- Gives the front end of a gripper's aluminium jaw tip its grip on small parts.
- Sits in a pocket in the tip's face: 5.2 x 19.2 mm, corners of 1.6 mm radius, 1.5 mm deep. Datum: the pocket's floor.
- The work must touch this piece before it touches metal, so it has to stand 0.3 to 0.8 mm out of the pocket.
- Load: normally 75 N square to the face, 150 N if one jaw touches first. Half of a 3 kg part, 15 N, pulls sideways.
- Machine oil, -10 to 50 °C.
- A dealer must be able to replace it.
- 800 a year.

Oil rules out natural rubber, so the pad is NBR. It is cut by laser from 2 mm sheet, which needs no mould for 800 pieces.

At 2 mm thick it stands 0.5 mm out of the pocket. The other 1.5 mm is held by the pocket's walls, which take the sideways pull so that the glue line doesn't have to.

It measures 5 x 19 mm with 1.5 mm corners, 0.1 mm smaller all round than the pocket, so it drops in without being stretched. With 150 N on it alone the pressure is 150 / 95 = 1.6 MPa. How far it squashes at that load has to be tested.

Both faces are flat and alike, so it can't be fitted the wrong way up.

The model, in FreeCAD:

```python
"""Nose pad."""

import FreeCAD as App
import Part
from FreeCAD import Vector

TIP_WIDE = 22
NOSE_PAD = (51.5, 56.5)
PAD_WIDE = TIP_WIDE - 3
PAD_R = 1.5
PAD_THICK = 2  # 50 Shore A, bonded into pockets whose walls take the payload

pad_long = NOSE_PAD[1] - NOSE_PAD[0]
pad = Part.makeBox(pad_long, PAD_WIDE, PAD_THICK, Vector(-pad_long / 2, -PAD_WIDE / 2, 0))
corners = [e for e in pad.Edges if e.BoundBox.ZLength > PAD_THICK / 2]

result = pad.makeFillet(PAD_R, corners)
Part.show(result)
```
